A handset has two keys, forward and backward, and one part should serve for both: 400,000 a year. Heights are in mm from the case's joint, toward the thumb.

- Each key works a small switch with a 3.5 mm stem, its top at 6.6. The switch needs 1.6 N, moves 0.3 mm and returns by itself. Its body, 6 x 6 mm, ends at 5.1.
- The case has a 10.4 mm hole. Its inner face lies at 7.8, its outer face at 9.9.
- A key rib, 1.2 mm wide, stands on the inner face, 5.6 to 7.0 mm from the hole's centre, and reaches down to 6.0. For the second key it is on the opposite side.
- The keys are 15.8 mm apart.
- The thumb must find the key and see its direction. It must not fall out, turn or rattle much.

The key is a hollow cap of red ABS, dropped into the case from behind. Its body is 10 mm across, with 0.2 mm of play all round in the hole, and its top stands at 12.6 mm, 2.7 mm above the case.

A flange 12.4 mm across and 1 mm thick keeps it in. At rest the flange is 0.3 mm short of the case, so the switch isn't pressed by accident when parts vary. A notch 1.5 mm wide in the flange takes the case's rib.

In the middle a stem, a little over 2 mm thick, comes down to 6.6 mm and rests on the switch, which also returns the key; no spring is needed. The cap is hollow round the stem, with walls of about 1.2 mm, so most of the top stays flat as it cools. Over the stem it can still sink a little, since the stem is 2.3 mm thick at its root and the top there only 1.15 mm. That spot lies in the floor of the arrow, where it hardly shows.

The arrow is sunk 0.25 mm into the top. Since the second rib is on the opposite side, the same part turned half round points backward.

CAD program (CadQuery, mm):

```python
"""Button. A hollow red key with a sunk arrow, a notched flange and a stem that rests on the switch; the case leaves the flange some play."""

import cadquery as cq

WALL = 1.2
BOARD_T = 1.2
FRONT_INSIDE = 7.8
BUTTON_D = 10
BUTTON_TOP = 12.6
ARROW = 2.2
BUTTON_FLANGE_D = 12.4
BUTTON_FLANGE_T = 1
BUTTON_KEY_W = 1.2
BUTTON_PLAY = 0.3
TACT_H = 5
ANTENNA_D = 0.8
TRANSMITTER_AT = (0, 84.5, ANTENNA_D / 2)

r, flange, high = BUTTON_D / 2, BUTTON_FLANGE_D / 2, FRONT_INSIDE - BUTTON_PLAY
low = high - BUTTON_FLANGE_T
stem_z, under = TRANSMITTER_AT[2] + BOARD_T + TACT_H, BUTTON_TOP - 1.4

button = (
    cq.Workplane("XZ")
    .polyline([(0, BUTTON_TOP), (r - 0.05, BUTTON_TOP), (r, high), (flange, high), (flange, low), (r - 1.1, low),
               (r - WALL, under), (1.15, under), (1.05, stem_z), (0, stem_z)])
    .close()
    .revolve(360, (0, 0), (0, 1))
    .faces(">Z")
    .edges()
    .fillet(1)
)

notch = cq.Workplane("XY", origin=(0, -flange - 1, low - 1)).box(
    BUTTON_KEY_W + 0.3, 1.8, FRONT_INSIDE + 1 - (low - 1), centered=(True, False, False)
)
arrow = (
    cq.Workplane("XY", origin=(0, 0, BUTTON_TOP))
    .transformed(rotate=(0, 0, 90))
    .polygon(3, 2 * ARROW)
    .extrude(-0.25)
)

result = button.cut(notch).cut(arrow)
```
